The base of a solid fuel stove joins its legs to its walls, carries the ashpan and catches ash that falls in front of the door. Datum: centre of the stove at floor level, y to the back, z up.

- Legs: four M8 screws from below at x ±153, y -107 and 86, seating at z 94. Each leg's square pad ends 19 mm inboard of its screw and must not turn.
- Walls stand at z 115. The sides' inner faces are at x ±175.5. The feet of front and back end at y -115 and 103.
- Two M8 tie bolts at x ±166, y 0 end at z 84, with washers and nuts below.
- Ashpan: 230 wide, underside at z 134, drawn out forward.
- Badge: 50 x 20, centred at y -232, z 104, leaning back 20 degrees, with two 4.7 mm pegs, 4 long and 30 apart.
- Load: 900 N. Hot ash.
- 2,500 a year.

The base needs a flat top, a moulded edge and many seats underneath, so I sand cast it in grey iron, face down. The hollow underside is open and its walls, seats and keys have draft, so it draws without a core. It is then drilled, tapped and painted. The plate is 6 thick.

Each leg seat is a boss with a thread 12.5 deep. The drilling stops 6.5 below the top, so no air leaks into the ash space. Two keys beside each pad, less than 1 mm clear, stop the leg from turning on its single screw. At 900 N each seat carries about 225 N, or 450 N if an uneven hearth leaves only two legs bearing.

On top, ribs 5 high stand 1 mm inside the sides and locate them. Two runners lift the pan to z 134. Their ends locate front and back with 1 mm for cement. Guides leave the pan about 1.5 a side and flare by 6 at the front, where a ramp leads it up. A hollow 6 deep in the lip holds spilt ash.

The model, in FreeCAD:

```python
"""Base."""

from math import atan2, cos, radians, sin, sqrt, tan

import FreeCAD as App
import Part
from FreeCAD import Vector

WALL = 6
DRAFT = 2
ROOT = 2.5
JOINT = 1
LEG_H = 94
BASE_Z = 115
HALF_W, SEAM_Y = 180, 115  # the sides meet front and back at +-SEAM_Y
SIDE_IN = 175.5
FLANGE_Y = 103
TIE_X = 152
BOLT_X = 166
BOLT_SEAT_Z = 104
LOCATOR = 5
BASE_X, BASE_REAR, LIP_AXIS, LIP_R, LIP_CORNER = 197, 119, 370, 605, 50
BASE_MOULDING = [(0, 102, 18, 2), (4.5, 109, 22, 3), (10, BASE_Z, 25, 2.5)]
DISH_R, DISH_W, DISH_ANGLE, DISH_DEPTH = 561, 42, 15.5, 6
BADGE_W = 50
BADGE_H = 20
BADGE_END = 13
BADGE_Y = -232
BADGE_Z = 104
BADGE_LEAN = 20
PEG_X, PEG_D, PEG_L = 15, 5, 4
LEG_X = 179
LEG_Y = (-133, 112)
LEG_TOP = 45
LEG_SCREW = 26
PAN_W = 230
PAN_Z = 134
PAN_PLAY, FLARE, FLARE_L = 1.2, 6, 25  # the guides open wider than the door's opening
SIDES = (-1, 1)
BADGE_PLANE = App.Placement(Vector(0, BADGE_Y, BADGE_Z), App.Rotation(Vector(1, 0, 0), 90 - BADGE_LEAN))
LEG_SEATS = [
    (x * (LEG_X - LEG_SCREW), y, a)
    for x, y, a in (
        (-1, LEG_Y[0] + LEG_SCREW, 180),
        (1, LEG_Y[0] + LEG_SCREW, 270),
        (1, LEG_Y[1] - LEG_SCREW, 0),
        (-1, LEG_Y[1] - LEG_SCREW, 90),
    )
]
LEG_SCREWS = [(x, y) for x, y, _ in LEG_SEATS]


def beyond(y, z, lean):
    """All that lies above a plane through (0, y, z), which leans about X."""
    box = Part.makeBox(600, 600, 300, Vector(-300, -300, 0))
    return box.rotated(Vector(0, 0, 0), Vector(1, 0, 0), lean).translated(Vector(0, y, z))


def polygon(points, inset, corners):
    """A counterclockwise polygon, moved in by inset; corners holds the radius of each corner, 0 if sharp."""
    points = [Vector(x, y, 0) for x, y in points]
    bends = []
    for i, point in enumerate(points):
        a = (point - points[i - 1]).normalize()
        b = (points[(i + 1) % len(points)] - point).normalize()
        half = a.getAngle(b) / 2
        tip = point + Vector(-a.y - b.y, a.x + b.x, 0) * (inset / (1 + a.dot(b)))
        radius = corners[i]
        if radius:
            radius += -inset if a.cross(b).z > 0 else inset
        middle = tip + (b - a).normalize() * (radius * (1 / cos(half) - 1))
        reach = radius * tan(half)
        bends.append((radius, tip - a * reach, middle, tip + b * reach))
    edges = []
    for i, (radius, start, middle, end) in enumerate(bends):
        edges.append(Part.LineSegment(bends[i - 1][3], start).toShape())
        if radius:
            edges.append(Part.Arc(start, middle, end).toShape())
    return Part.Wire(edges)


def rounded(width, height, place=(0, 0), corner=2):
    """The plan of a rectangle with round corners, centred on this place."""
    x, y = place
    u, v = width / 2, height / 2
    points = [(x - u, y - v), (x + u, y - v), (x + u, y + v), (x - u, y + v)]
    return lambda inset: polygon(points, inset, [corner] * 4)


def arched(x, end, axis, r, corner):
    """Straight sides from y = end to an arc about (0, axis), which lies towards -y if r < 0."""
    way = 1 if r > 0 else -1
    reach = abs(r) - corner
    cx = x - corner
    rise = sqrt(reach**2 - cx**2)
    cy = axis + way * rise
    tx, ty = cx * abs(r) / reach, axis + way * rise * abs(r) / reach
    half = atan2(rise, cx) / 2
    mx, my = cx + corner * cos(half), cy + way * corner * sin(half)
    return Part.Wire(
        [
            Part.LineSegment(Vector(-x, end, 0), Vector(-x, cy, 0)).toShape(),
            Part.Arc(Vector(-x, cy, 0), Vector(-mx, my, 0), Vector(-tx, ty, 0)).toShape(),
            Part.Arc(Vector(-tx, ty, 0), Vector(0, axis + r, 0), Vector(tx, ty, 0)).toShape(),
            Part.Arc(Vector(tx, ty, 0), Vector(mx, my, 0), Vector(x, cy, 0)).toShape(),
            Part.LineSegment(Vector(x, cy, 0), Vector(x, end, 0)).toShape(),
            Part.LineSegment(Vector(x, end, 0), Vector(-x, end, 0)).toShape(),
        ]
    )


def tapered(plan, z, height, slope, inset=0):
    """A solid that rises (or hangs) from z and narrows by slope."""
    start = plan(inset).translated(Vector(0, 0, z))
    end = plan(inset + abs(height) * tan(radians(slope))).translated(Vector(0, 0, z + height))
    return Part.makeLoft([start, end], True, True)


def top_edges(shape):
    return max(shape.Faces, key=lambda face: face.CenterOfMass.z).Edges


def moulding(plan, steps, z):
    """A plate whose edge rises from z in rounded steps."""
    plate = []
    for inset, top, slope, radius in steps:
        step = tapered(plan, z, top - z, slope, inset)
        edges = [edge for edge in top_edges(step) if edge.CenterOfMass.y < HALF_W - 1]
        plate.append(step.makeFillet(radius, edges))
        z = top
    return plate[0].multiFuse(plate[1:])


def base_plan(inset):
    return arched(BASE_X - inset, HALF_W, LIP_AXIS, inset - LIP_R, LIP_CORNER - inset)


def dish_outline(z, width):
    """A slot along an arc about the lip's axis."""
    s, c = sin(radians(DISH_ANGLE)), cos(radians(DISH_ANGLE))
    outer, inner = DISH_R + width / 2, DISH_R - width / 2
    end_x, end_y = DISH_R * s + width / 2 * c, LIP_AXIS - DISH_R * c + width / 2 * s
    points = [
        (-outer * s, LIP_AXIS - outer * c),
        (0, LIP_AXIS - outer),
        (outer * s, LIP_AXIS - outer * c),
        (end_x, end_y),
        (inner * s, LIP_AXIS - inner * c),
        (0, LIP_AXIS - inner),
        (-inner * s, LIP_AXIS - inner * c),
        (-end_x, end_y),
    ]
    points = [Vector(x, y, z) for x, y in points]
    points.append(points[0])
    return Part.Wire([Part.Arc(*points[i : i + 3]).toShape() for i in (0, 2, 4, 6)])


def dish(z, width):
    """The long hollow in the ash lip."""
    hollow = Part.makeLoft([dish_outline(z - DISH_DEPTH, width / 3), dish_outline(z, width)], True, True)
    floor = min(hollow.Faces, key=lambda face: face.CenterOfMass.z)
    return hollow.makeFillet(15, floor.Edges)


def pan_runner():
    """A runner for the ashpan, with a ramp and a flared guide to lead it in; its ends locate front and back."""
    x, front, rear = PAN_W / 2 + PAN_PLAY, JOINT - SEAM_Y, FLANGE_Y - JOINT
    line = [(x + FLARE, front), (x, front + FLARE_L), (x, rear)]
    track = [(u + 2, y) for u, y in line] + [(x - WALL - 1, rear), (x - WALL - 1, front)]
    runner = tapered(lambda inset: polygon(track, inset, [0] * 5), BASE_Z, PAN_Z - BASE_Z, 1)
    runner = runner.cut(beyond(front + FLARE_L + 5, PAN_Z, 18))
    outline = [(u + WALL - 0.5, y) for u, y in line] + line[::-1]
    guide = tapered(
        lambda inset: polygon(outline, inset, [0, 20, 0, 0, 20, 0]), BASE_Z, PAN_Z + WALL - BASE_Z, 1
    )
    return runner.fuse(guide).removeSplitter()


under = BASE_Z - WALL

# badge
badge_rise = (BADGE_H - BADGE_END) / 2
badge_r = ((BADGE_W / 2) ** 2 + badge_rise**2) / (2 * badge_rise)
badge_wire = arched(BADGE_W / 2, -BADGE_H, BADGE_H / 2 - badge_r, badge_r, 2)
badge_wire.Placement = BADGE_PLANE
badge = Part.Face(badge_wire).extrude(Vector(0, 12, 0)).cut(beyond(0, LEG_H, 180))

hollow = tapered(base_plan, LEG_H, under - LEG_H, 32, WALL).cut(beyond(BASE_REAR - WALL, under, DRAFT - 90))
hollow = hollow.makeFillet(3, top_edges(hollow))

base = (
    moulding(base_plan, BASE_MOULDING, LEG_H)
    .fuse(badge)
    .cut(beyond(BASE_REAR, BASE_Z, DRAFT - 90))
    .removeSplitter()
    .cut(hollow)
    .fuse(dish(under, DISH_W + 2))
    .cut(dish(BASE_Z, DISH_W))
    .removeSplitter()
)

# seats of the legs
seat_h = under - LEG_H
seat = [
    Part.makeCone(10 - seat_h * tan(radians(DRAFT)), 10, seat_h, Vector(0, 0, -seat_h)),
    tapered(rounded(LEG_TOP - 5, WALL, corner=0), 0, -seat_h, DRAFT),
    tapered(rounded(WALL, LEG_TOP - 5, corner=0), 0, -seat_h, DRAFT),
]

# keys along two edges of each leg's pad, which keep it from turning
key = LEG_SCREW - LEG_TOP - 0.2
key_l = LEG_SCREW - 4 + WALL / 2
key_mid = (LEG_SCREW - 4 - WALL / 2) / 2
for plan in (
    rounded(WALL, key_l, (key - WALL / 2, key_mid)),
    rounded(key_l, WALL, (key_mid, key - WALL / 2)),
):
    seat.append(tapered(plan, 0, LEG_H - LOCATOR - under, DRAFT))
seat = seat[0].multiFuse(seat[1:]).removeSplitter()

for x, y, angle in LEG_SEATS:
    base = base.fuse(seat.rotated(Vector(0, 0, 0), Vector(0, 0, 1), angle).translated(Vector(x, y, under)))

for s in SIDES:
    base = base.fuse(Part.makeCone(10, 11, under - BOLT_SEAT_Z, Vector(s * BOLT_X, 0, BOLT_SEAT_Z)))

# ribs that locate the sides
for s in SIDES:
    for y in SIDES:
        rib = rounded(WALL, 85, (s * (SIDE_IN - JOINT - WALL / 2), y * 57.5))
        base = base.fuse(tapered(rib, BASE_Z, LOCATOR, DRAFT))

runner = pan_runner()
base = base.fuse(runner).fuse(runner.mirror(Vector(0, 0, 0), Vector(1, 0, 0))).removeSplitter()
roots = []
for edge in base.Edges:
    box = edge.BoundBox
    along_y = box.XLength < 0.01 and box.ZLength < 0.01
    if along_y and abs(box.ZMin - BASE_Z) < 0.1 and abs(box.XMin) < TIE_X and max(-box.YMin, box.YMax) < SEAM_Y:
        roots.append(edge)
base = base.makeFillet(ROOT, roots)

# M8 threads for the legs, holes for the bolts and for the badge's pegs
holes = []
for x, y in LEG_SCREWS:
    holes.append(Part.makeCylinder(6.8 / 2, 14.5, Vector(x, y, LEG_H)))
    holes.append(Part.makeCylinder(8 / 2, 12.5, Vector(x, y, LEG_H)))
inward = BADGE_PLANE.Rotation.multVec(Vector(0, 0, -1))
for s in SIDES:
    holes.append(Part.makeCylinder(9 / 2, 20, Vector(s * BOLT_X, 0, BOLT_SEAT_Z)))
    holes.append(Part.makeCylinder(PEG_D / 2, PEG_L + 1, Vector(s * PEG_X, BADGE_Y, BADGE_Z), inward))
for hole in holes:
    base = base.cut(hole)

result = base
Part.show(result)
```
